This cap covers the screw in the middle of a pool robot's wheel and is the robot's widest point, so it gets knocked.

Take the floor of the wheel's round well as zero, with heights outward, in mm. The well has a radius of 13.5 and is 7.5 deep. At its mouth a flat seat widens to radius 15.5. The floor is 3 thick and has two opposite windows, each 6 wide, from radius 10.7 to 13.2. Behind the floor, 1.6 away, lies the wheel's foam float, with a hole of radius 10.8 round the hub. In the well stand a bush flange of radius 10, 1 high, and the axle's washer and screw, up to 6 high within radius 7.5.

The cap may stand up to 16 above the floor. It must go on by hand and come off for service without damage. Expect sun and chlorinated water. 80,000 a year.

A smooth dome sheds knocks better than a flat lid with an edge. It has a radius of 15, which leaves 0.5 mm round it in the seat, and rises to 14 mm above the well's floor. Its hollow underside clears the axle screw. ASA, injection moulded, keeps its colour in the sun.

Two legs, 5 mm wide, pass through the windows and hold the cap, so there are no loose fasteners. They run outside the bush flange. Each barb stands 0.7 mm past the window's outer edge and catches behind the floor. The tips reach 3.1 mm behind the floor, which is 1.5 mm past the face of the foam float. So the float's designer is asked for a recess round its hole, 15 mm in radius and 2 mm deep, which clears the tips by 0.5 mm.

The legs are 1.5 mm thick and about 11.5 mm long to the barb. Bending by 0.7 mm strains them by 1.2 % (1.5 x 1.5 x 0.7 / 11.5²), which ASA bears repeatedly. The barbs slope on both sides: the long ramp lets the cap push on, and the 45° back lets the legs slip out whole. But the rim lies flat on its seat, where a blade would find no way under it, so it has a notch midway between the legs, 6 mm wide and 1.5 mm high, from its edge through to the hollow. The dome is only 0.8 mm thick at its edge, and a plain notch would leave a feather edge for the blade to break. So the notch is open above beyond 12.5 mm from the middle, and the lip that the blade lifts is at least 1 mm thick.

A screwdriver 1 mm thick levers on the wheel's face, which rises to 3 mm above the seat round the cap. The cap tips about its far edge, so raising the lip by 1.7 mm lifts the legs by 0.9 mm (1.7 x 15 / 27.5), which brings their barbs into the windows.

CAD program (CadQuery, mm):

```python
"""Hub cap. z points outward, and the floor of the wheel's well lies at z = 35 (HUB_END)."""

import cadquery as cq

WALL = 3
HUB_END = 35
WELL_R = 13.5
CAP_R = 15
CAP_SEAT = 42.5
CAP_TOP = 49
NOTCH_W = 6  # for the blade that prises the cap off
NOTCH_H = 1.5
NOTCH_LIP = 12.5  # beyond this the notch is open above, where the dome is too thin to lift by

catch, leg = HUB_END - WALL - 0.1, WELL_R - 0.4

cap = (
    cq.Workplane("XZ")
    .moveTo(0, CAP_TOP - 0.5)
    .lineTo(3.5, CAP_TOP - 0.5)
    .lineTo(3.8, CAP_TOP)
    .threePointArc((9.5, CAP_TOP - 1.9), (CAP_R, CAP_SEAT + 0.8))
    .lineTo(CAP_R, CAP_SEAT)
    .lineTo(CAP_R - 3.4, CAP_SEAT)
    .threePointArc((7.5, CAP_TOP - 3.4), (2, CAP_TOP - 2.1))
    .lineTo(0, CAP_TOP - 2.1)
    .close()
    .revolve(360, (0, 0, 0), (0, 1, 0))
)

# snap legs, ramped both ways so that they push in and slip out
snap_leg = (
    cq.Workplane("YZ")
    .polyline([
        (leg - 1.5, CAP_SEAT + 0.5),
        (leg - 1.3, catch - 3),
        (leg - 0.4, catch - 3),
        (leg + 0.8, catch - 1),
        (leg + 0.8, catch - 0.8),
        (leg, catch),
        (leg, CAP_SEAT + 0.5),
    ])
    .close()
    .extrude(2.5, both=True)
)
cap = cap.union(snap_leg).union(snap_leg.mirror("XZ"))

# prising notch
notch = (
    cq.Workplane("XZ")
    .polyline([
        (CAP_R - 6, CAP_SEAT - 1),
        (CAP_R + 1, CAP_SEAT - 1),
        (CAP_R + 1, CAP_TOP),
        (NOTCH_LIP, CAP_TOP),
        (NOTCH_LIP, CAP_SEAT + NOTCH_H),
        (CAP_R - 6, CAP_SEAT + NOTCH_H),
    ])
    .close()
    .extrude(NOTCH_W / 2, both=True)
)

result = cap.cut(notch)
```
